The rear wall of our mains-powered pump drive has a terminal window that is longer than the terminal strip in it. Please close the rest, so that no finger reaches the wiring.

Take the window's centre, on the wall's inner face, as datum. The window is 64 x 18 mm, in a wall 1.5 mm thick. The strip fills it from x = -31.8 to +5.4 mm and also stands out behind the wall, so your part must stay beyond +5.4. The wall has one hole for an M3 countersunk screw, put in from outside, at x = +40.5 mm and mid-height.

Inside, beyond the strip, the floor's bend ends 16.5 mm below the datum, cable bridges begin 37 mm above it, and a transformer rail starts 4 mm behind the wall.

The case is IP20, so reckon with a test finger pressing inward at 10 N anywhere in the opening. Room air, 0 to 45 °C. Quantity: 800 a year.

The screw comes from outside, so the blank lies behind the wall and carries the thread. It is a flat piece of 1.5 mm DC01 steel, 41 x 26 mm, punched, tumbled and powder coated with the thread masked.

It starts 1.1 mm from the terminal strip, a gap far too narrow for a finger. Above and below it overlaps the 18 mm window by 4 mm. At the far end it runs 15.5 mm past the window to reach the screw.

A collar 1.3 mm high brings the M3 thread to 2.8 mm, or 5.6 pitches; the sheet alone would give three. Blank and collar together stay inside the 4 mm in front of the rail.

A finger at the free end pushes 34 mm from the screw. That gives 10 N x 34 mm = 340 N·mm. Across the hole, 23 mm of width has a section modulus of 8.6 mm³, so the stress is 39 MPa. Mild steel takes that easily, and one screw is enough.

CAD program (build123d, mm):

```python
"""Window blank. Closes the part of the terminal window that the strip leaves free.

The origin is the middle of the blank's face against the wall, at x = +27 from the window's centre; z points out of the case.
BLANK_X and BLANK_SCREW count x from the middle of the case, which lies at x = +16 from the window's centre.
"""

from build123d import *

T = 1.5
COLLAR = {3: 1.3, 4: 1.4}  # height of tapped collars
PORT_Z = 27
BLANK_X, BLANK_L, BLANK_H = 11, 41, 26
BLANK_SCREW = (24.5, T, PORT_Z)
UNDER = (Align.CENTER, Align.CENTER, Align.MAX)
CUT = Mode.SUBTRACT

with BuildPart() as blank:
    Box(BLANK_L, BLANK_H, T, align=UNDER)
    with Locations((BLANK_SCREW[0] - BLANK_X, 0)):
        Cylinder((3 + T) / 2, T + COLLAR[3], align=UNDER)
        Cylinder(1.5, T + COLLAR[3], align=UNDER, mode=CUT)

result = blank.part
```
